At the butt of a folding knife, this cover guards the end of the handle, carries a 4 mm lanyard cord and shuts in the rear loop of a wire spring. Taking the pivot as origin, with x to the butt and y to the back, it lies on a flat liner, meets a 4.1 mm thick wooden scale at a seam through (73.4, 14) leaning 17° towards the butt at the belly, and follows the handle round from (88.6, 14.1) to (106.5, −18.9). An M2 screw with a button head, 3.8 mm wide and 1.2 mm high, at (83.5, −5.9) ends in the liner, where a 3.2 mm collar stands 0.8 mm proud, another at (93.3, 9.1) clamps the frame beneath, the cord passes at (101, −2.1), and the 1.8 mm wire lies 0.2 to 2.0 mm above the liner and reaches back to x = 90; the knife is carried in wet pockets and dropped now and then, and 30,000 covers a year are needed.

Drops land on the butt, and one of the two screws clamps the frame through this cover, so it is steel. Stainless 430 strip, 4 mm thick, is blanked to the outline and milled on both faces; it ends nearly level with the scale.

The spring's loop lies in a pocket 2.2 mm deep, open at the seam and ending near x = 92. Outside it 1.8 mm of steel remains, and 1.5 mm stands between the pocket and the hole of the clamping screw. The pocket's corners are round for the cutter.

Both screws have 4.2 mm counterbores that sink their heads flush and leave 2.8 mm of steel under the clamping screw and 1.6 mm over the collar. A blind hole, 3.5 mm wide and 1.2 mm deep, clears the liner's collar.

The cord gets a 5.3 mm hole, loose enough to thread. The rim has a 1.3 mm chamfer for the hand.

CAD program (FreeCAD, mm):

```python
"""Upper rear bolster."""

import math

import FreeCAD as App
import Part
from FreeCAD import Vector

BOLSTER_T = 4
BACK = (-8.4, 13.5), (50, 14.4), (88.6, 14.1)
CHIN, BUTT, BELLY_R = (-1.5, -11.2), (106.5, -18.9), 166
CORNER_R = 1.5  # the blanking die's corners
REAR_JOINT = ((73.4, 14), 17)
CHAMFER, SEAM_BEVEL_W, SEAM_BEVEL_H = 1.3, 1.4, 0.35
LANYARD, LANYARD_D = (101, -2.1), 5.3
REAR_SCREWS = [(83.5, -5.9)]
UPPER_FRAME = [(44, 10.5), (93.3, 9.1)]  # these clamp the frame; only the second passes through this cover
SCREW_CLEAR, SCREW_BORE, SCREW_SEAT = 2.2, 4.2, 2.8
ROOM_D = 3.5
ROOM_DEPTH = 1.2
POCKET = [(-6.8, -1.8), (-4.2, -6.8), (2, -6.8), (36, -4.1), (70, -4.7), (88, -2.2), (92, 6), (88.6, 12.6), (56.8, 12.6), (56.8, 9),
          (62, 9), (70, 6.5), (70, 1.8), (63.5, 0.3), (42, 1.9), (3.3, 4.1), (4.3, -1.5)]  # it runs on forward through the other covers; only its rear end lies in this one
POCKET_DEPTH, POCKET_R = 2.2, 1.6


def upright_edges(shape):
    return [e for e in shape.Edges if abs(e.tangentAt(e.FirstParameter).z) > 0.999]


def polygon_face(points):
    return Part.Face(Part.makePolygon(points + points[:1]))


def cylinder(at, diameter, z, height):
    return Part.makeCylinder(diameter / 2, height, Vector(at[0], at[1], z))


def handle_plate():
    """The handle's outline as a plate, with a plain straight front that the seam cuts away."""
    front, crest, rear = [Vector(*p) for p in BACK]
    chin, butt = Vector(*CHIN), Vector(*BUTT)
    back = Part.Arc(front, crest, rear).toShape()

    # the butt's arc leaves the back tangentially
    tangent = back.tangentAt(back.LastParameter)
    chord = butt - rear
    along = chord / chord.Length
    butt_mid = rear + (tangent + along) * (chord.Length / 2 / (1 + tangent.dot(along)))

    # the belly is hollow
    chord = chin - butt
    sag = BELLY_R - math.sqrt(BELLY_R**2 - (chord.Length / 2) ** 2)
    belly_mid = (butt + chin) * 0.5 + Vector(chord.y, -chord.x, 0) * (sag / chord.Length)

    outline = Part.Wire([
        back,
        Part.Arc(rear, butt_mid, butt).toShape(),
        Part.Arc(butt, belly_mid, chin).toShape(),
        Part.LineSegment(chin, front).toShape(),
    ])
    plate = Part.Face(outline).extrude(Vector(0, 0, BOLSTER_T))
    corner = max(upright_edges(plate), key=lambda e: e.CenterOfMass.x)
    plate = plate.makeFillet(CORNER_R, [corner])
    top = max(plate.Faces, key=lambda f: f.CenterOfMass.z)
    return plate.makeChamfer(CHAMFER, top.Edges)


def behind_seam(joint):
    """The room on the butt's side of a seam between bolster and scale, with the seam's bevel."""
    at, slant = joint
    profile = polygon_face([
        Vector(x, -50, z)
        for x, z in [
            (0, 0),
            (60, 0),
            (60, BOLSTER_T),
            (SEAM_BEVEL_W, BOLSTER_T),
            (0, BOLSTER_T - SEAM_BEVEL_H),
        ]
    ])
    room = profile.extrude(Vector(0, 100, 0))
    room.Placement = App.Placement(Vector(*at), App.Rotation(Vector(0, 0, 1), slant))
    return room


def spring_pocket():
    pocket = polygon_face([Vector(*p) for p in POCKET]).extrude(Vector(0, 0, POCKET_DEPTH))
    return pocket.makeFillet(POCKET_R, upright_edges(pocket))


# blind holes in the inner face
rooms = [cylinder(p, ROOM_D, 0, ROOM_DEPTH) for p in REAR_SCREWS]

body = handle_plate().common(behind_seam(REAR_JOINT))
for p in REAR_SCREWS + [UPPER_FRAME[1]]:
    body = body.cut(cylinder(p, SCREW_CLEAR, 0, BOLSTER_T))
    body = body.cut(cylinder(p, SCREW_BORE, SCREW_SEAT, BOLSTER_T - SCREW_SEAT))
body = body.cut(cylinder(LANYARD, LANYARD_D, 0, BOLSTER_T))
for room in rooms:
    body = body.cut(room)

result = body.cut(spring_pocket())
Part.show(result)
```
